- Base of a balancing machine: it keeps a headstock and two sliding rotor supports in line. 30 a year.
- x runs from the headstock's end, y from the middle, z from the floor.
- Sliding surface at z 450. The headstock, 460 long and 500 wide, is bolted at x 0 to 460.
- Support feet, 115 long and 500 wide, slide between x 785 and 2,000. They bear only outside y ±160.
- Headstock and supports are held by M16 nuts for T-slot 18 (DIN 650), in slots at y ±205.
- A fixed chain, 12 high, runs along the middle from about x 540 to the far end, below the sliding surface.
- Carries 270 kg of headstock, 200 kg of supports and a 160 kg rotor.
- Stands on concrete: M20 anchors, levelling screws, grout later.
- One crane lift, under 800 kg. Propeller blades sweep past from x 2,230 on.

The bed has to stay straight, damp vibration and offer two long slotted ways. I cast it in grey iron from a foam pattern: at 30 a year that saves core boxes for the inner bays.

It is a box 2,000 long and 500 wide, open below so that the sand comes out. Walls are 16 thick, with four cross ribs of 14 at 400 spacing. The ways are 50 thick, because the T-slot goes 30.5 deep and 19.5 must remain under it. Between them a channel 14.5 deep sinks the chain.

Soles widen the foot to 600 and hold eight M16 levelling screws. Four side pockets give access to the anchors. Two cross tubes with 60 bores, 500 from each end, take lifting bars; I estimate the bed at 630 kg. Ways, channel and soles get machining stock, and the ways are ground.

The model, in CadQuery:

```python
"""Bed."""

import cadquery as cq

BOTH = (-1, 1)
PITCH = {3: 0.5, 4: 0.7, 5: 0.8, 6: 1, 8: 1.25, 10: 1.5, 12: 1.75, 16: 2, 20: 2.5}
TAP_DRILL = {3: 2.5, 4: 3.3, 5: 4.2, 6: 5, 8: 6.8, 10: 8.5, 12: 10.2, 16: 14}
EDGE_BREAK = 0.5  # on the cut edges of bed and headstock that a hand meets
BED_L, BED_W, BED_H = 2000, 500, 450
BED_WALL, BED_DECK, BED_RIB, BED_FILLET = 16, 20, 14, 10
BED_RIBS = (400, 800, 1200, 1600)
SOLE_IN, SOLE_OUT, SOLE_H, BED_LIFT = 180, 300, 30, 8
JACK_X, JACK_Y = (220, 740, 1260, 1780), 270
JACKS = [(x, s * JACK_Y) for x in JACK_X for s in BOTH]
JACK_PAD_T = 10
JACK_POCKET = 52
POCKET_X, POCKET_W, POCKET_DEEP, POCKET_Z = (92, BED_L - 92), 122, 70, (42, 295)
ANCHOR_Y, ANCHOR_HOLE = 212, 24  # for M20 anchors
SLING_X, SLING_Z, SLING_D = (500, 1500), 110, 60
SLING_TUBE = SLING_D + 2 * BED_RIB  # guides the lifting bar from wall to wall
WAY_IN, WAY_H, WAY_CHAMFER, SLOT_Y = 160, 50, 3, 205
SLOT_THROAT, SLOT_ROOM, SLOT_LIP, SLOT_FLOOR = 18, 31, 18, 30.5  # T-slot 18, DIN 650
CHANNEL_Z = BED_H - 14.5
NAMEPLATE_AT = (1038, 239)
NAMEPLATE_HOLES = (530, 62)
CHAIN_BLOCK_X = 554
CHAIN_BLOCK_Y = 18
END_PLATE_Y = 11
END_PLATE_Z = 425
HEAD_GLANDS = {"motor": 120, "phase": 200, "guard": 280}
PEDESTAL_X = (1130, 1873)
BOLT_X = 72
TEE_NUT_L = 28
TRAVERSE_BACK = 230
BED_EARTHS = [(60, 380), (440, 380)]
BED_END_EARTH = (0, 120, 60)
CELL_MOUNTS = [[(x, 340) for x in range(410, 1251, 280)], [(x, 290) for x in range(460, 1501, 260)]]
BED_MOUNTS = [*[(x, 350) for x in HEAD_GLANDS.values()], *CELL_MOUNTS[0], *CELL_MOUNTS[1]]
STOP_X = PEDESTAL_X[0] - TRAVERSE_BACK - BOLT_X - TEE_NUT_L / 2 - 6.5  # half a T-nut and half a screw head past the travel's end


def drill(plane, points, d, depth):
    """Round tools that run from the workplane along its normal."""
    return plane.pushPoints(points).circle(d / 2).extrude(depth)


def tapped(plane, points, d, depth):
    """Blind threads; the tap drill runs three pitches deeper."""
    return drill(plane, points, d, depth).union(drill(plane, points, TAP_DRILL[d], depth + 3 * PITCH[d]))


def prism(points, length, start=0):
    """Extrudes an outline of (y, z) along the bed."""
    return cq.Workplane("YZ", origin=(start, 0, 0)).polyline(points).close().extrude(length)


def symmetric(half):
    return half + [(-u, v) for u, v in half[::-1]]


def bed_casting():
    """A ribbed box, open below."""
    side, room, under = BED_W / 2, BED_W / 2 - BED_WALL, CHANNEL_Z - BED_DECK
    hollow = symmetric([(room, -BED_H), (room, BED_H - WAY_H), (WAY_IN + 5, BED_H - WAY_H), (WAY_IN - 15, under)])
    walls = [BED_WALL, *(x + s * BED_RIB / 2 for x in BED_RIBS for s in BOTH), BED_L - BED_WALL]
    casting = cq.Workplane("XY", origin=(0, 0, BED_LIFT)).box(BED_L, BED_W, BED_H - BED_LIFT, centered=(False, True, False))

    for start, end in zip(walls[::2], walls[1::2]):
        bay = (  # between the cross ribs
            prism(hollow, end - start, start)
            .edges("|X and (not <Z)")
            .fillet(BED_FILLET)
            .faces("<X or >X")
            .edges()
            .fillet(BED_RIB / 2)
        )
        casting = casting.cut(bay)

    windows = (
        cq.Workplane("YZ", origin=(BED_RIBS[0] - BED_RIB, 0, 210))
        .rect(240, 200)
        .extrude(BED_RIBS[-1] - BED_RIBS[0] + 2 * BED_RIB)
        .edges("|X")
        .fillet(60)
    )
    casting = casting.cut(windows)

    sole = [
        (SOLE_IN, 0),
        (SOLE_OUT, 0),
        (SOLE_OUT, SOLE_H),
        (side, SOLE_H),
        (side, SOLE_H + 10),
        (room, SOLE_H + 10),
        (room, SOLE_H),
        (SOLE_IN, SOLE_H),
    ]
    sole = (
        prism(sole, BED_L)
        .edges(cq.selectors.BoxSelector((1, room - 1, SOLE_H - 1), (BED_L - 1, side + 1, SOLE_H + 1)))
        .fillet(6)
        .edges("|X and (<Y or >Y)")
        .edges(">Z")
        .fillet(3)
    )
    casting = casting.union(sole).union(sole.mirror("XZ"))

    wall = cq.Workplane("XZ", origin=(0, side, 0))
    housings = (
        wall.pushPoints([(x, (BED_LIFT + POCKET_Z[1] + BED_WALL) / 2) for x in POCKET_X])
        .rect(2 * (POCKET_X[0] - 2), POCKET_Z[1] + BED_WALL - BED_LIFT)
        .extrude(POCKET_DEEP + BED_WALL)
        .edges("|Y")
        .fillet(BED_WALL)
    )
    pockets = (
        wall.pushPoints([(x, sum(POCKET_Z) / 2) for x in POCKET_X])
        .rect(POCKET_W, POCKET_Z[1] - POCKET_Z[0])
        .extrude(POCKET_DEEP)
        .edges("|Y")
        .fillet(6)
    )
    casting = casting.union(housings).union(housings.mirror("XZ"))
    casting = casting.cut(pockets).cut(pockets.mirror("XZ"))

    slings = [(x, SLING_Z) for x in SLING_X]
    tubes = wall.pushPoints(slings).circle(SLING_TUBE / 2).extrude(BED_W)
    return casting.union(tubes).cut(drill(wall, slings, SLING_D, BED_W))


def way_edge(half):
    """The broken edge of an opening in the ways."""
    return [(half + EDGE_BREAK + 1, BED_H + 1), (half, BED_H - EDGE_BREAK)]


def chain_channel():
    return symmetric([*way_edge(WAY_IN), (WAY_IN, CHANNEL_Z)])


def tee_slot(y):
    lip, floor = BED_H - SLOT_LIP, BED_H - SLOT_FLOOR
    return [(y + u, z) for u, z in symmetric([*way_edge(SLOT_THROAT / 2), (SLOT_THROAT / 2, lip), (SLOT_ROOM / 2, lip), (SLOT_ROOM / 2, floor)])]


bed = bed_casting().cut(prism(chain_channel(), BED_L))
for s in BOTH:
    bed = bed.cut(prism(tee_slot(s * SLOT_Y), BED_L))
bed = bed.faces(">Z").edges("<Y or >Y").chamfer(WAY_CHAMFER)

ground = cq.Workplane("XY")
bed = bed.cut(drill(ground, [(x, s * ANCHOR_Y) for x in POCKET_X for s in BOTH], ANCHOR_HOLE, POCKET_Z[0]))
bed = bed.cut(drill(ground, JACKS, 16, SOLE_H))
bed = bed.cut(drill(ground, JACKS, JACK_POCKET, JACK_PAD_T))

nameplate = cq.Workplane("ZX", origin=(NAMEPLATE_AT[0], -BED_W / 2, NAMEPLATE_AT[1]))
bed = bed.cut(tapped(nameplate, [(a * NAMEPLATE_HOLES[1] / 2, b * NAMEPLATE_HOLES[0] / 2) for a in BOTH for b in BOTH], 3, 9))

deck = cq.Workplane("XY", origin=(0, 0, CHANNEL_Z - BED_DECK))
bed = bed.cut(drill(deck, [(CHAIN_BLOCK_X, s * CHAIN_BLOCK_Y) for s in BOTH], 6, BED_DECK))

end_plate = cq.Workplane("ZY", origin=(BED_L, 0, END_PLATE_Z))
bed = bed.cut(tapped(end_plate, [(0, s * END_PLATE_Y) for s in BOTH], 6, 15))

back = cq.Workplane("XZ", origin=(0, BED_W / 2, 0))
bed = bed.cut(tapped(back, BED_MOUNTS, 4, 8))
bed = bed.cut(drill(back, BED_EARTHS, 6, BED_WALL))
bed = bed.cut(drill(cq.Workplane("YZ", origin=BED_END_EARTH), [(0, 0)], 6, BED_WALL))

way_underside = cq.Workplane("XY", origin=(0, 0, BED_H - WAY_H))
bed = bed.cut(drill(way_underside, [(STOP_X, s * SLOT_Y) for s in BOTH], 8, WAY_H - SLOT_FLOOR))

result = bed
```
